This part keeps the feed screw of a jig grinding head in its cross slide, and carries the fixed scale beside the dial. Measure outward from the floor of the slide's recess.

The recess is 25 mm in diameter and threaded M26 x 1 from 8 mm to the slide's end at 20 mm. The screw's collar turns on its floor, 22 mm in diameter and 2.95 mm thick. The 18 mm dial follows, with its face at 15 mm. Each of its 50 divisions moves the slide 0.01 mm; the operator must read 0.0025 mm. An M5 set screw comes in from the side at 6.5 mm.

End play must be adjustable, to about 0.05 mm. Wound hard against the outer stop, the key may see 8 N m, an estimate. Over the 2.25 mm lever of thread and collar that is 3.6 kN outward. Expect oil and dust. 100 a year.

End play has to be set at assembly, so the retainer is itself a screw: M26 x 1, turned by a 1.5 mm slot across its face until its inner end stands 0.05 mm off the collar. Ahead of the thread it has a plain 24 mm nose, 6.5 mm long. The set screw locks on that, and leaves the thread unmarked.

The 18.6 mm bore clears the dial by 0.3 mm all round while the retainer sits central, and still covers a ring of the collar from 18.6 to 22 mm. That is 108 mm², so 3.6 kN presses with 33 MPa, which is light for 42CrMo4. The piece is turned and blackened.

A bore of 18.2 mm, 0.1 mm clear all round, would be too tight once the set screw is tightened. The screw pushes the retainer sideways by the play of its thread, up to 0.16 mm in a 6H/6g fit, and tilts it a little, so such a bore could bind the dial. The 0.3 mm leaves 0.14 mm for the tilt.

Its outer face lies level with the dial's, so the two scales read without parallax. Five engraved lines stand 12.6° apart. Two dial divisions are 14.4°, so each space falls short by 1.8°, a quarter of a division, or 0.0025 mm of travel. The zero line is longer than the others.

CAD program (OpenSCAD, mm):

```openscad
// Retainer. Z runs outward, and the floor of the slide's recess lies at Z = 54.

$fn = 96;

DRIVER_SLOT = 1.5;
TICK_DEPTH = 0.15;
DIAL_D = 18;
RECESS_D = 26;
DIAL_TICKS = 50;
VERNIER = 4;
DIAL_X = 69;
RETAINER_X = 57;
RETAINER_NOSE = 24;
RETAINER_THREAD_X = 63.5;
RETAINER_BORE = DIAL_D + 0.6;  // clears the dial even when the set screw has pushed the retainer over
RETAINER = [
    [RETAINER_NOSE, RETAINER_X],
    [RETAINER_NOSE, RETAINER_THREAD_X],
    [RECESS_D, RETAINER_THREAD_X + 1],
    [RECESS_D, DIAL_X]
];
BORE_FACETS = 2 * DIAL_TICKS;
eps = 0.1;

// Revolves what lies between an outline and the axis.
module turned(corners) {
    rotate_extrude()
        polygon(concat(
            [[0, corners[0][1]]],
            [for (c = corners) [c[0] / 2, c[1]]],
            [[0, corners[len(corners) - 1][1]]]
        ));
}

// A radial vee groove in the retainer's outer face, from the edge of the bore outwards.
module engraved(length, angle) {
    rotate([0, 0, angle])
        translate([RETAINER_BORE / 2, 0, DIAL_X])
            rotate([90, 0, 90])
                linear_extrude(length)
                    polygon([
                        [0, -TICK_DEPTH],
                        [TICK_DEPTH + eps, eps],
                        [-TICK_DEPTH - eps, eps]
                    ]);
}

difference() {
    turned(RETAINER);

    // A quarter facet of turn keeps the bore's corners off the ends of the vernier lines.
    translate([0, 0, RETAINER_X - eps])
        rotate([0, 0, 360 / BORE_FACETS / 4])
            cylinder(d = RETAINER_BORE, h = DIAL_X - RETAINER_X + 2 * eps, $fn = BORE_FACETS);

    // Driver slot
    translate([-DRIVER_SLOT / 2, -RECESS_D / 2 - eps, DIAL_X - DRIVER_SLOT])
        cube([DRIVER_SLOT, RECESS_D + 2 * eps, DRIVER_SLOT + eps]);

    // Vernier lines
    for (k = [0 : VERNIER])
        engraved(k == 0 ? 3 : 2, 360 / DIAL_TICKS * k * (2 - 1 / VERNIER));
}
```
